- One side wall of a robot's box arm, between a bolted root flange and a round elbow housing.
- Datum: the lower corner at the root flange; x along the arm, y up.
- The arm is 150 mm wide outside. It is 249 mm deep at the root and 122 mm from x = 657 on. Floor and back plates, 6 mm thick, fit between the sides.
- The elbow housing is 180 mm across, with its axis at x = 812 in the arm's middle plane.
- Carried on the outside: a lubricator on two M6 screws at (226, 136) and (358, 136); an oil manifold on two M5 at (62, 67) and (122, 67); a 40 mm square steel tube centred at (148, 196).
- Loads on the whole arm: bending 4.3 kN m at the root and 2.2 at x = 657, or a twist of 1.8 kN m.
- 150 a year.

Strength doesn't decide the wall. Round the narrow end of a closed box the twist gives 1.8 × 10⁶/(2 × 144 × 116 × 6) = 9 MPa of shear in 6 mm plate. Bending adds about 18 MPa there and 13 at the root. Stress is low; what 6 mm buys is stiffness, and enough thickness to tap.

So it is one flat S235 plate, cut by laser. The top edge falls straight from 249 to 122 mm and then runs level, which follows the bending moment and saves weight that the lift would carry.

It ends at x = 754. There the plate's inner face, 69 mm from the arm's middle, just meets the 180 mm housing, so the weld closes without a filler piece.

The M6 and M5 holes are tapped straight into the plate, as nuts inside the box would be hard to reach. The area under the square tube is left plain for its weld. Two long lines are engraved on the outer face.

The model, in CadQuery:

```python
"""Arm near side."""

import math
import cadquery as cq

INNER_ARM = 1025
COLUMN_D = 250
FACE = COLUMN_D / 2
PAD_T = 10
SEAT = FACE + PAD_T
LIFT_GUIDE_BLOCK_H = 42  # size 30, flanged blocks
CARRIAGE_T = 20
BLOCK_SEAT = 3
ROOT_SEAT = 1
CARRIAGE_BACK = SEAT + LIFT_GUIDE_BLOCK_H - BLOCK_SEAT
CARRIAGE_FRONT = CARRIAGE_BACK + CARRIAGE_T - ROOT_SEAT
ROOT_T = 20
ARM_X, ARM_W, ARM_T, ARM_Z = CARRIAGE_FRONT + ROOT_T, 150, 6, 1176
ARM_ROOT_TOP = 1425
ARM_KNEE = 870
ARM_TOP = 1298
ARM_IN = ARM_W / 2 - ARM_T
ARM_SEAMS, ENGRAVE = [(570, 800, 1288), (570, 900, 1236)], 0.3  # along the near side: from, to and height; a line's width and depth
ELBOW_D = 180
ARM_END = INNER_ARM - math.sqrt((ELBOW_D / 2) ** 2 - ARM_IN**2)
PUMP_X, PUMP_Z, PUMP_SCREWS = 505, 1312, 66
MANIFOLD_X = 305
MANIFOLD_Z = 1243
MANIFOLD_SCREWS = 30

SIDE_OUTLINE = [(x - ARM_X, z - ARM_Z) for x, z in ((ARM_X, ARM_Z), (ARM_END, ARM_Z), (ARM_END, ARM_TOP), (ARM_KNEE, ARM_TOP), (ARM_X, ARM_ROOT_TOP))]
PUMP_BOLTS = [(PUMP_X + s * PUMP_SCREWS - ARM_X, PUMP_Z - ARM_Z) for s in (-1, 1)]
MANIFOLD_BOLTS = [(MANIFOLD_X + s * MANIFOLD_SCREWS - ARM_X, MANIFOLD_Z - ARM_Z) for s in (-1, 1)]


def make_arm_near_side():
    part = (
        cq.Workplane("XY")
        .polyline(SIDE_OUTLINE)
        .close()
        .extrude(ARM_T)
        .faces(">Z")
        .workplane(origin=(0, 0, 0))
        .pushPoints(PUMP_BOLTS)
        .hole(6)
        .pushPoints(MANIFOLD_BOLTS)
        .hole(5)
    )
    # Lines that the laser marks on the plate's upper face.
    for start, end, z in ARM_SEAMS:
        part = part.moveTo((start + end) / 2 - ARM_X, z - ARM_Z).rect(end - start, ENGRAVE).cutBlind(-ENGRAVE)
    return part


result = make_arm_near_side()
```
